An air inlet block must be carried beside the top of a control housing, where a coiled hose tugs at it. Datum: the housing's centre line (x) and its top edge (y, upwards), on its flat side face.

- Housing: M4 threads, 8 mm deep, at (-6, -5) and (22, -5).
- Block: 25 mm wide and 36 mm high, covering x 24.5 to 49.5 and y -1 to 35. Its flat back is parallel to the housing's side. M4 threads, 8 mm deep, open in that back at (31, 7) and (43, 7).
- Both pairs take M4 x 12 button-head screws, with heads 7.6 mm across.
- The hose pulls with up to 50 N in any direction, at y 25.
- Oil mist; operators' hands pass close by. 40 a year.

Both faces are parallel, so a flat plate joins them without a bend. It is laser-cut from stainless steel 304 and tumbled, which rounds the edges for hands and needs no coating.

The plate is 5 mm thick. M4 x 12 screws then enter 7 mm into threads 8 mm deep. A 50 N pull outwards at the port bends the plate at the housing's top edge with 1.25 Nm. Counting only the 22 mm of plate between x 8 and x 30, that is about 14 MPa.

The block's screws go in from behind. Their heads lie above the housing, with 3.2 mm between head and top edge, so the plate can sit flat on the housing. The outline is a low strip across the housing's two screws that rises by a slope to a 16 mm high arm behind the block. All corners have a 2 mm radius.

The model, in build123d:

```python
"""Air bracket: x from the housing's centre line, y up from its top edge, z from the block's back toward the housing."""

from typing import NamedTuple
from build123d import *

NORTH = (0, 1, 0)
SOUTH = (0, -1, 0)
COARSE = {3: 0.5, 4: 0.7, 5: 0.8, 6: 1, 8: 1.25, 10: 1.5, 12: 1.75, 14: 2}
CLEAR = {3: 3.4, 4: 4.5, 5: 5.5, 6: 6.6, 8: 9, 12: 12.2, 16: 16.3, 20: 20.5, 22: 22.3}  # 22.3: the IEC 60947-5-1 panel hole


class Drilling(NamedTuple):
    """A hole from its mouth along a direction. With a pitch it is tapped to its depth, and drilled three pitches further if it is blind."""
    at: tuple
    along: tuple
    d: float
    depth: float
    pitch: float = 0
    blind: bool = False
    sink: float = 0
    reamed: bool = False


def tapped(at, along, d, depth, blind=False, pitch=None):
    return Drilling(at, along, d, depth, pitch or COARSE[d], blind)


UPPER_TOP = 1063
HOOD_TOP = 1001
UPPER_W = 84
UPPER_H = UPPER_TOP - HOOD_TOP
UPPER_AIR_HOLES = [tapped((x, UPPER_W / 2, UPPER_H - 5), SOUTH, 4, 8, True) for x in (-6, 22)]
AIR_X = 37
AIR_Z = 1062
AIR_W = 25
AIR_BRACKET_T = 5
AIR_FIXINGS = [tapped((x, -AIR_W / 2, 8), NORTH, 4, 8, True) for x in (-6, 6)]

right, block_y = AIR_X + AIR_W / 2, AIR_Z - UPPER_TOP
with BuildPart() as bracket:
    with BuildSketch() as outline:
        Polygon((-13, -12), (30, -12), (30, block_y), (right, block_y), (right, block_y + 16), (22, block_y + 16), (8, 2), (-13, 2), align=None)
        fillet(outline.vertices(), 2)
        with Locations(*[(h.at[0], h.at[2] - UPPER_H) for h in UPPER_AIR_HOLES], *[(AIR_X + h.at[0], block_y + h.at[2]) for h in AIR_FIXINGS]):
            Circle(CLEAR[4] / 2, mode=Mode.SUBTRACT)
    extrude(amount=AIR_BRACKET_T)

result = bracket.part
```
